Index and little finger of a prosthetic hand each have a hollow metal bone that needs a soft gripping face, 2,000 a year in all. Measured from the knuckle pivot, x toward the fingertip and y toward the gripping side, the bone offers two flat rails at y 4.3, about 13 mm over their outsides, with a trough 9.5 mm wide between them from x 9.1 on. Nearer the knuckle a cross bar reaches up to x 6.9. The middle joint lies at x 31, and the next bone's lobe sweeps 8.8 mm round it. A 2 mm thick link in the centre plane rises out of the trough near that joint as the finger bends. When the hand carries 30 kg, a quarter of it, 74 N, can press on this face. Sweat and dirt are normal.

Grip and a little cushioning are the whole job, so this is a small silicone pressing, made in a two-part mould and bonded to the rails.

It runs from x 7 to 22: from just ahead of the cross bar to just short of the lobe's sweep. It stands 1.3 mm above the rails, with its outer edge rounded by 0.8 mm so that it doesn't catch and peel. Under 74 N the pressure on its face is about 0.5 MPa. The open trough carries next to nothing, though: the pad rests on the bone only beside the trough and on its knuckle side, on about 55 mm², and there the silicone sees about 1.3 MPa. That is still well below the 5 MPa or more at which moulded silicone tears.

A keel on the underside, 9.4 mm wide and 1.2 mm deep, drops into the trough. It places the pad without a jig while the adhesive sets, and takes sideways pull that would otherwise shear the bond.

The link must be able to rise through the pad. A slit 2.4 mm wide, which leaves 0.2 mm on each side of the link, starts at x 13.8 and opens into a round notch at the front edge.

CAD program (FreeCAD, mm):

```python
"""Short finger pad."""

import FreeCAD as App
import Part
from FreeCAD import Vector

SHORT = 31
JOINT_W = 13
CORE_W = 9.1
SIDE_GAP = 0.1
RAIL_Y = 4.3
PAD_T = 1.3
LINK_T = 2


def plate(*points, y, thickness, radius):
    """A plate from height y up, its outline a polygon in the finger's x and z with rounded corners."""
    corners = [Vector(px, y, pz) for px, pz in points]
    solid = Part.Face(Part.makePolygon([*corners, corners[0]])).extrude(Vector(0, thickness, 0))
    upright = [e for e in solid.Edges if abs(e.CenterOfMass.y - y - thickness / 2) < 1e-3]
    return solid.makeFillet(radius, upright)


length = SHORT

end, half = length - 9, JOINT_W / 2 - 0.3
pad = plate((7, -half - 0.4), (end, -half), (end, half), (7, half + 0.4), y=RAIL_Y, thickness=PAD_T, radius=1.5)
pad = pad.makeFillet(0.8, [e for e in pad.Edges if e.CenterOfMass.y > RAIL_Y + PAD_T - 1e-3])

keel = CORE_W / 2 + SIDE_GAP + 0.05  # locates it between the rails
pad = pad.fuse(
    plate((9.4, -keel), (end - 1, -keel), (end - 1, keel), (9.4, keel), y=RAIL_Y - 1.2, thickness=1.2, radius=0.6)
).removeSplitter()

bottom = RAIL_Y - 4
hole = Part.makeCylinder(4.8, 8, Vector(end + 2.2, bottom, 0), Vector(0, 1, 0))

r = (LINK_T + 0.4) / 2
reach = (length / 2 + 1) / 2 - r  # from the slot's middle to the centres of its round ends
a = Vector(end - reach, bottom, -r)
b = Vector(end + reach, bottom, -r)
c = Vector(end + reach, bottom, r)
d = Vector(end - reach, bottom, r)
slot = Part.Wire([
    Part.LineSegment(a, b).toShape(),
    Part.Arc(b, Vector(end + reach + r, bottom, 0), c).toShape(),
    Part.LineSegment(c, d).toShape(),
    Part.Arc(d, Vector(end - reach - r, bottom, 0), a).toShape(),
])
slot = Part.Face(slot).extrude(Vector(0, 8, 0))

result = pad.cut(hole).cut(slot).removeSplitter()
Part.show(result)
```
